A folded hood sits over a pair of gears at the end of a sludge hopper and is lowered on from above. Its side toward the hopper is open; please close it for good.

Datum: the middle of the hood, at the top of the beams it stands on. The hood is 940 mm wide and 235 mm high outside, in 2 mm sheet, with an outside bend radius of 4 mm. Two round bearing housings, 165 mm in diameter, pass through that side, centred 105 mm to each side and 40 mm up. A 12 mm cable passes through at 385 mm to one side, 55 mm up. There is no load beyond handling, but the hood must lift off with housings and cable in place. 12 a year.

Because the hood comes down over things that are already fitted, round holes won't do. Each opening is a slot, open at the bottom, with a rounded top. The two for the housings are 173 mm wide, 4 mm clear all round the upper half. The one for the cable is 20 mm wide and ends 6 mm above it.

A tongue 37 mm wide remains between the large slots and fills the space between the housings.

The outline follows the hood: 940 mm wide, up to 235 mm, with 4 mm corners, so the plate's edge is flush for welding. Its lower edge stops 5 mm above the beams so that it never holds the hood off its seat. It is 2 mm S235, like the hood's sheet in thickness, laser-cut and left flat.

The part in FreeCAD (millimetres):

```python
"""Cover back."""

import FreeCAD as App
import Part
from FreeCAD import Vector


def flat(w, h):
    return {"type": "rect", "w": w, "h": h}


def channel(w, h, wall):
    return {"type": "channel", "w": w, "h": h, "wall": wall}


PILOT_FLANGE = 165
KERB_H = 256
RAIL_H = 94
RAIL_TOP = KERB_H + RAIL_H
BOTTOM_FLANGE = flat(200, 15)
TRACK_BAR = flat(40, 20)
COVER_T = 2
SCREW_Y = 105
SCREW_Z = 615
BEAM = channel(180, 60, 8)
TROLLEY_WHEEL_D = 200
TROLLEY_Z = RAIL_TOP + BOTTOM_FLANGE["h"] + TRACK_BAR["h"] + TROLLEY_WHEEL_D / 2
BEAM_TOP = TROLLEY_Z + BEAM["w"] / 2
TRAVERSE_LEAD = (385, 630)
COVER_Y = 470
COVER_TOP = 810


def both(half):
    return (-half, half)


def block(x, y, z, r):
    """A block between limits, its edges along X rounded by r."""
    box = Part.makeBox(x[1] - x[0], y[1] - y[0], z[1] - z[0], Vector(x[0], y[0], z[0]))
    edges = [e for e in box.Edges if e.BoundBox.XLength > (x[1] - x[0]) / 2]
    return box.makeFillet(r, edges)


def make_cover_back():  # shuts the gears in
    r, z = PILOT_FLANGE / 2 + 4, SCREW_Z - BEAM_TOP
    cover = block((0, COVER_T), both(COVER_Y), (5, COVER_TOP - BEAM_TOP), 2 * COVER_T)
    for y, half, top in (*[(y, r, z + r) for y in both(SCREW_Y)], (TRAVERSE_LEAD[0], 10, TRAVERSE_LEAD[1] + 12 - BEAM_TOP)):
        cover = cover.cut(block((0, COVER_T), (y - half, y + half), (-2 * r, top), half - 1))
    return cover


result = make_cover_back()
Part.show(result)
```
